The lower door of a delivery robot needs its outer panel, the face that guests see and touch. Heights are from the floor; other sizes are from the cabin's upright axis, as seen from the front.

The panel continues the cabin's skin. This is a circle of 253 mm radius at 366 mm high and changes evenly to a rounded square at 669 mm: 197 mm to each side, 218 mm to the front.

Neighbours: a sill that ends at 379 mm; a light band that starts at 669 mm, with an oval of 96 x 58 mm centred at 682 mm; side shells that start 167 mm to each side. The door is hinged on the right: the hinge axis is 177 mm to that side and 170 mm ahead, and that edge swings past its shell.

A steel frame behind carries all loads. Its screws are at 492 and 632 mm high: 107 and 127 mm to the hinge side, on a face 203 mm ahead, and 126 mm to the free side, 198 mm ahead. 3,000 yearly.

The skin's curve changes with height, and it carries no load of its own, so this is a 3 mm injection moulding in ABS. It is pulled straight forward and gated on its lower edge, out of sight.

The panel is 324 mm wide and runs from 382 to 666 mm high. That leaves 3 mm to the sill and the light band, and 5 mm at each side, where the door swings. The top edge is cut out round the oval with the same 3 mm.

On the hinge side the last 4 mm are thinned from behind to 1.4 mm, so that the edge passes over the side shell as the door turns.

Six bosses, 7 mm across at their mouths with 2.8 mm pilots, grow from the inner face to the two planes of the steel parts. Thread-forming screws enter them from behind, so none shows outside. The bosses have 0.6° of draft, in line with the pull.

The part in FreeCAD (millimetres):

```python
"""Lower door."""

from math import cos, hypot, radians, tan

import FreeCAD as App
import Part
from FreeCAD import Vector

SIDES = (-1, 1)
WALL = 3  # moulded shells
DRAFT = 0.6
BOSS_D, BOSS_PILOT, PILOT_DEEPEST = 7, 2.8, 27  # for 3.5 thread-forming screws


def grid(x, y, cx=0, cy=0):
    """The four corners at +-x, +-y about a centre."""
    return [(cx + i * x, cy + j * y) for i in SIDES for j in SIDES]


def shifted(points, by):
    return [(x + by[0], y + by[1]) for x, y in points]


FOOT_Z, BAND_Z, BAND_H = 366, 682, 26
ROUND = cos(radians(45))
WAIST = (197, 218, 205, 6, 2)
CABIN_ROWS = [(FOOT_Z, 253, 253, 253, ROUND, ROUND), (BAND_Z - BAND_H / 2, *WAIST), (BAND_Z + BAND_H / 2, *WAIST), (1060, 212, 226, 210, 6, 6)]
DOOR_HALF = 162
DOOR_GAP = 3
SILL_TOP = 379
OVAL = (48, 29)
HINGE_WEB_X = 117
HINGE_WEB_Y = -203
DOOR_MIDDLES = (562, 800)
DOOR_ROW = 70
HINGE_WEB_T = 5
HINGE_HOLES, FREE_END_HOLES = grid(10, DOOR_ROW, HINGE_WEB_X), [(-126, s * DOOR_ROW) for s in SIDES]
FRONT = Vector(0, -1, 0)


def cone(mouth, d, length, draft=DRAFT):
    """A drafted post that grows from d towards the front."""
    return Part.makeCone(d / 2, d / 2 + length * tan(radians(draft)), length, mouth, FRONT)


def bosses(shape, y, centres, length, within):
    """Screw bosses with their mouths at y; they end in the wall that within runs through."""
    for x, z in centres:
        mouth = Vector(x, y, z)
        reach = Part.makeLine(mouth, mouth + FRONT * length).common(within).Length
        shape = shape.fuse(cone(mouth, BOSS_D, length).common(within))
        shape = shape.cut(cone(mouth, BOSS_PILOT, min(reach - 0.8, PILOT_DEEPEST), -DRAFT))
    return shape


def outline(z, half, front, back, full_front, full_back, inset=0):
    """A plan of four conics, from a circle to a rounded square."""
    edges = []
    for sx, sy in ((1, 1), (-1, 1), (-1, -1), (1, -1)):
        deep, full = (back, full_back) if sy > 0 else (front, full_front)
        corner = ((0.5 + full) / (1 + full) * hypot(half, deep) - inset) / hypot(half - inset, deep - inset)
        x, y = sx * (half - inset), sy * (deep - inset)
        curve = Part.BezierCurve()
        curve.setPoles([Vector(x, 0, z), Vector(x, y, z), Vector(0, y, z)][::sx * sy])
        curve.setWeight(2, (corner - 0.5) / (1 - corner))
        edges.append(curve.toShape())
    return Part.Wire(edges)


def cabin_body(inset=0):
    return Part.makeLoft([outline(*row, inset) for row in CABIN_ROWS], True, True)


def front_panel(half, low, high):
    """The cabin's front wall within a rectangle seen from ahead."""
    window = Part.makeBox(2 * half, 200, high - low, Vector(-half, -300, low))
    return window.common(cabin_body()).cut(cabin_body(WALL))


def oval(size, y, depth, grow=0):
    centre = Vector(0, y, BAND_Z)
    ellipse = Part.Ellipse(centre + Vector(size[0] + grow, 0, 0), centre + Vector(0, 0, size[1] + grow), centre)
    return Part.Face(Part.Wire([ellipse.toShape()])).extrude(FRONT * depth)


def door_back(shape, middle):
    """The frame's bosses, and the rebate with which the heel passes over the side shell."""
    shape = shape.cut(Part.makeBox(10, 100, 700, Vector(DOOR_HALF - 4, -260, FOOT_Z)).common(cabin_body(1.4)))
    within = cabin_body(WALL / 2)
    shape = bosses(shape, HINGE_WEB_Y, shifted(HINGE_HOLES, (0, middle)), 40, within)
    return bosses(shape, HINGE_WEB_Y + HINGE_WEB_T, shifted(FREE_END_HOLES, (0, middle)), 40, within)


low, high = SILL_TOP + DOOR_GAP, BAND_Z - BAND_H / 2 - DOOR_GAP
part = front_panel(DOOR_HALF, low, high)
part = part.cut(oval(OVAL, -200, 50, DOOR_GAP))
part = door_back(part, DOOR_MIDDLES[0])

result = part.removeSplitter()
Part.show(result)
```
